The traveller's side of a cart's display upright needs a removable closing panel that also carries a basket. Datum: the centreline (x) and a point near the panel's foot (s, upward); mm.
- The chassis behind it has M4 nuts at x ±172, s 9, 161 and 313, and at x ±169, s 533. The lower six also hold two rub strips.
- Basket: four M4 screws at x ±125, s 402 and 536, driven from the traveller's side. It holds 5 kg, centred about 100 behind the panel.
- When carts nest, part of the cart ahead passes under the panel between x ±115, up to s -28.
- The side rails stand 368.6 apart. Above s 623 the handles begin at x ±171, and the panel must come off between them. Corner caps begin above the panel, at s 670 and x ±168.
- Bags rub against it. Every kilogram counts for whoever pushes.
- 2,000 a year.

The basket's 50 N at 100 mm makes 5 N m. Over the 134 mm between its screw rows that is 37 N, or 19 N on each upper nut, which thin sheet bears easily. I use 1.5 mm aluminium 5052, flat and laser-cut. It weighs about 1 kg where the same sheet in steel would weigh 3.

The panel is 368 mm wide and runs from s -46 to 667. Between x ±115 the foot is cut up to s -28 for the cart ahead. Above s 608 the sides step in to x ±167.7, which leaves 3.3 to each handle and brings the edges within 0.3 of the line of the caps above.

Eight 4.5 mm holes take the screws into the chassis. The four basket holes are 5.4 mm, for clinch nuts pressed in from behind: a 1.5 mm sheet is too thin to tap for M4, and nobody can hold a loose nut once the panel is on. Powder coat stands the rubbing.

The part in CadQuery (millimetres):

```python
"""Back panel."""

import cadquery as cq

SIDES = (1, -1)  # copy 1 of a pair lies at +x
SEAM = 0.3  # between covers
SHEET = 1.5  # aluminium sheet and its inner bend radius
CLEAR = {3: 3.4, 4: 4.5, 5: 5.5, 6: 6.6, 8: 9, 2.9: 3.3, 3.5: 4}  # clearance holes
GLASS_W = 368
BACK_S = (-46, 664)
SLOT_X, SLOT_S = 115, -28  # the tongue of the cart ahead passes here
RAIL_CAP_X = 168
STRIP_X = 172
STRIP_SCREW_S = (9, 161, 313)
PANEL_TOP_SCREW, BASKET_SCREWS = (169, 533), [(125, 536), (125, 402)]  # x, s on the back panel


def both(half):
    """A whole outline from its half at +x."""
    return [*half, *[(-x, s) for x, s in reversed(half)]]


PANEL_NUTS = [(s * x, z) for s in SIDES for x, z in [*[(STRIP_X, z) for z in STRIP_SCREW_S], PANEL_TOP_SCREW]]
BASKET_NUTS = [(s * x, z) for s in SIDES for x, z in BASKET_SCREWS]
CLINCH_HOLE = 5.4

half = [
    (SLOT_X, SLOT_S),
    (SLOT_X, BACK_S[0]),
    (GLASS_W / 2, BACK_S[0]),
    (GLASS_W / 2, 608),
    (RAIL_CAP_X - SEAM, 622),
    (RAIL_CAP_X - SEAM, BACK_S[1] + 3),
]
panel = cq.Workplane("XZ").polyline(both(half)).close().extrude(SHEET)

# outer corners, then the inner corners of the slot
panel = panel.edges("|Y").filter(lambda e: abs(e.Center().z - SLOT_S) > 1).fillet(2)
panel = panel.edges("|Y").filter(lambda e: abs(e.Center().z - SLOT_S) < 1).fillet(3)

for places, d in ((PANEL_NUTS, CLEAR[4]), (BASKET_NUTS, CLINCH_HOLE)):
    panel = panel.cut(cq.Workplane("XZ").pushPoints(places).circle(d / 2).extrude(SHEET))

result = panel
```
